Upright shaft between gear and propeller in a toy quadcopter.

Heights from the body's joint plane, mm:
- Gear hub from -7.1 to -3.1, bore 1.97, pressed on from above; it must not slip or slide off downward.
- Two bronze bushes, bore 2.00, at -3.0 to -0.4 and 14.15 to 16.75. The hub's top runs on the lower one.
- Collar from 16.9 to 21.3, pressed on last. Its bore of 1.92 ends at 19.7; the slot above that drives the propeller.
- The propeller's hub, bore 2.0, rests on the shaft's tip at 27. An M1.2 x 4 screw with its head at 28.2 holds it.
- Below the gear, a cover's pip at -8.1 must stay clear.

With the gear on, the shaft goes up through both bushes. It runs at up to 4,350 rpm with 8.5 mN m and 0.38 N of lift, on damp lawns too. 400,000 a year.

Assembly from below means that nothing above the gear may be thicker than the 2.00 mm bushes. So the shaft is ground to 1.97 mm from inside the gear's hub upward, and only the gear's seat keeps 2.03 mm. The gear slides over the ground length and then presses 0.06 mm tight. The seat ends 0.8 mm inside the hub, away from the face that runs on the bush.

A 3 mm head, 0.6 mm thick, stops the gear from below. Heading it from stainless wire wastes less than turning it from 3 mm bar, which matters at 400,000 a year, and stainless keeps the journals free of rust.

The tip is tapped M1.2 for 3.6 mm over a 0.95 mm hole 4.8 mm deep; the screw engages 2.8 mm. The hole ends at height 22.2, above the collar, so the drive torque passes only through solid wire: 16 x 8.5 / (π x 1.97³) = 5.7 MPa.

The model, in CadQuery:

```python
"""Rotor shaft."""

import cadquery as cq

GEAR_HUB_Z = (-7.1, -3.1)
BORE = 2
SHAFT_PLAY = 0.03
SHAFT_D, SHAFT_TOP, SHAFT_HEAD = BORE - SHAFT_PLAY, 27, (3, 0.6)
SHAFT_TAP, SHAFT_DRILL = 3.6, (0.95, 4.8)  # depth of the thread in its tip; diameter and depth of the hole for it
KNURL_MARGIN = 0.8  # the gear's seat ends so far inside the hub's face that runs on a bush
SHAFT_STOCK = 0.03
GEAR_SEAT_D, GEAR_SEAT_TOP = SHAFT_D + 2 * SHAFT_STOCK, GEAR_HUB_Z[1] - KNURL_MARGIN
PROP_SCREW = (1.2, 4)


def shaft_profile():
    """Headed at the foot, where the gear hangs on it; thicker at the gear's seat, and plain from there to the tip."""
    r, (head, high), neck = SHAFT_D / 2, SHAFT_HEAD, GEAR_HUB_Z[0]
    seat = [(GEAR_SEAT_D / 2, neck + 0.2), (GEAR_SEAT_D / 2, GEAR_SEAT_TOP), (r, GEAR_SEAT_TOP)]
    return [(0, neck - high), (head / 2 - 0.2, neck - high), (head / 2, neck - high + 0.2), (head / 2, neck), (r + 0.2, neck), *seat, (r, SHAFT_TOP - 0.3), (r - 0.1, SHAFT_TOP), (0, SHAFT_TOP)]


shaft = (
    cq.Workplane("XZ")
    .polyline(shaft_profile())
    .close()
    .revolve(360, (0, 0, 0), (0, 1, 0))
    .faces(">Z")
    .workplane(origin=(0, 0, SHAFT_TOP))
    .cboreHole(SHAFT_DRILL[0], PROP_SCREW[0], SHAFT_TAP, SHAFT_DRILL[1])
)

result = shaft
```
